Background: a six-legged laboratory robot is built as two side frames, held apart at each end by one horizontal member.

Requirements:
- At each end it meets a sloping strut, which lies flat against its inner face.
- M4 bolts come through the struts. From the member's middle, they lie at ±101 mm across and 9 up, ±72 across and 9 up, and ±94 across and 9 down.
- The nuts go on the outer face and must stay tight.
- Worst load: a foot bears 40 N at 234 mm from the robot's middle. Taken wholly by one member, that bends it upright with 9.4 N m.
- Indoor use; low mass matters.
- Two a year.

With 9.4 N m to carry and six bolts to hold, a standing rectangular tube does both. I take 30 x 15 x 1 mm in 6063-T6, sawn to 214 mm and drilled. Its section modulus is about 665 mm³, so the middle bears 14 MPa. A solid bar would only add mass.

The 30 mm side stands upright, because the load bends it that way and the bolt rows are 18 mm apart. With 6 mm holes these rows take 24 of the 28 mm inside. The length leaves 3 mm beyond the outermost holes.

Nuts pulled against a hollow section would dent it. The holes are therefore 4.5 mm in the wall against the struts and 6 mm in the outer wall. Spacer sleeves can pass through the outer wall, stand on the inner one and carry the nuts' force straight through.

The model, in CadQuery:

```python
"""Crossbar. It lies along X about its middle, with Y up and Z toward the nuts. CROSSBAR_Z and the heights in CROSSBAR_BOLTS are above the floor."""

import cadquery as cq

CLEAR = {2: 2.4, 2.5: 2.9, 3: 3.4, 4: 4.5}
TUBE_W, TUBE_T, TUBE_WALL, TUBE_R = 30, 15, 1, 0.3
CROSSBAR_L, CROSSBAR_Z = 214, 101
CROSSBAR_BOLTS = [(-101, 110), (-72, 110), (-94, 92)]
SLEEVE_HOLE = 6

CROSSBAR_HOLES = [(way * y, z - CROSSBAR_Z) for way in (1, -1) for y, z in CROSSBAR_BOLTS]


def frame_tube(length, holes, inner_wall):
    """inner_wall is the side along Z that the sleeves stand on; they go in through the other."""
    bore = cq.Workplane("XY").box(length, TUBE_W - 2 * TUBE_WALL, TUBE_T - 2 * TUBE_WALL)
    return (
        cq.Workplane("XY")
        .box(length, TUBE_W, TUBE_T)
        .edges("|X")
        .fillet(TUBE_R)
        .cut(bore)
        .pushPoints(holes)
        .circle(CLEAR[4] / 2)
        .cutThruAll()
        .pushPoints(holes)
        .circle(SLEEVE_HOLE / 2)
        .cutBlind(-inner_wall * TUBE_T)
    )


result = frame_tube(CROSSBAR_L, CROSSBAR_HOLES, -1)
```
